Design the holder for a magnetic tape sensor inside the end wall of a small guided cart. Take the wall's inside face as y = 0, the cart's middle as x = 0 and the sensor's top as z = 0. The sensor, 132 x 20 x 20 mm and 90 g, lies against the wall and has M4 threads in its top at x = ±30, y = 13. Its 4 mm lead leaves the top midway between them, with a larger plug already fitted. The 1.5 mm wall has 4.5 mm holes at x = ±44, z = 28 and 44. Holder and sensor go in together from below, through a floor opening 134 mm wide that reaches 21 mm from the wall, and nobody can then reach behind the holder. It sees jolts from floor joints, in dry rooms; 600 a year.

The sensor hangs by its top and the fixing is on an upright wall, so an angle joins them: 2 mm DC01, laser cut, bent once and zinc plated. It is 108 mm wide, with a 51 mm leg up the wall and a 20 mm foot over the sensor. The foot is no deeper than the sensor, so both pass the 21 mm floor opening.

Four M4 nuts are pressed into the leg, in 5.4 mm holes. The screws come from outside the cart, and no hand is needed behind.

Two 4.5 mm holes in the foot take the sensor's screws. Between them an 8 mm slot runs out to the foot's free edge. The 4 mm lead goes in sideways, so its plug can stay on; a closed hole would have to be as large as the plug.

The part in FreeCAD (millimetres):

```python
"""Guide bracket. The origin lies on the end wall's inside, level with the sensor's top."""

import FreeCAD as App
import Part
from FreeCAD import Vector

BRACKET_T = 2
CLEAR = {3: 3.4, 4: 4.5, 5: 5.5, 6: 6.6}  # clearance holes
CLINCH = {4: (5.4, 7.9, 2), 5: (6.4, 8.7, 2), 6: (8.7, 11, 4)}  # self-clinching nuts: hole, body, height
GUIDE = (132, 20, 20)
GUIDE_Z = 18
GUIDE_SCREWS = [(x, z) for x in (-44, 44) for z in (66, 82)]
BRACKET_W, BRACKET_H, GUIDE_FIX, GUIDE_FIX_Y, LEAD_SLOT = 108, 51, 60, 13, 8


def bent(outside, t):
    """Section of a sheet bent at a radius of t: its outside runs through the points, and the metal lies to their left."""
    points = [Vector(*p) for p in outside]
    lefts = [Vector(1, 0, 0).cross((b - a).normalize()) for a, b in zip(points, points[1:])]
    start, end = points[0], points[-1]
    sides = [start, start + lefts[0] * t]
    edges = [Part.LineSegment(sides[0], sides[1]).toShape()]
    for p, a, b in zip(points[1:-1], lefts, lefts[1:]):
        r = 2 * t if a.cross(b).x > 0 else -t  # negative where the sheet bends to the right
        centre = p + (a + b) * (r / (1 + a.dot(b)))
        middle = (a + b).normalize()
        for i, s in enumerate((r, r - t)):
            first, mid, last = [centre - d * s for d in (a, middle, b)]
            edges.append(Part.LineSegment(sides[i], first).toShape())
            edges.append(Part.Arc(first, mid, last).toShape())
            sides[i] = last
    end_inside = end + lefts[-1] * t
    edges.append(Part.LineSegment(sides[0], end).toShape())
    edges.append(Part.LineSegment(sides[1], end_inside).toShape())
    edges.append(Part.LineSegment(end, end_inside).toShape())
    return Part.Face(Part.Wire(Part.sortEdges(edges)[0]))


x0 = -BRACKET_W / 2
section = bent([(x0, 0, BRACKET_H), (x0, 0, 0), (x0, GUIDE[1], 0)], BRACKET_T)
bracket = section.extrude(Vector(BRACKET_W, 0, 0))

cuts = [
    Part.makeCylinder(CLINCH[4][0] / 2, BRACKET_T, Vector(x, 0, z - GUIDE_Z - GUIDE[2]), Vector(0, 1, 0))
    for x, z in GUIDE_SCREWS
]

# open, so that the sensor's lead goes in from the side with its plug on
r = LEAD_SLOT / 2
left, right = Vector(-r, GUIDE_FIX_Y, 0), Vector(r, GUIDE_FIX_Y, 0)
slot_end = Part.Arc(left, Vector(0, GUIDE_FIX_Y - r, 0), right).toShape()
slot_sides = Part.makePolygon([right, right + Vector(0, GUIDE[1], 0), left + Vector(0, GUIDE[1], 0), left])
slot = Part.Face(Part.Wire([slot_end] + slot_sides.Edges))
cuts.append(slot.extrude(Vector(0, 0, BRACKET_T)))

for x in (-GUIDE_FIX / 2, GUIDE_FIX / 2):
    cuts.append(Part.makeCylinder(CLEAR[4] / 2, BRACKET_T, Vector(x, GUIDE_FIX_Y, 0)))

result = bracket.cut(cuts).removeSplitter()
Part.show(result)
```
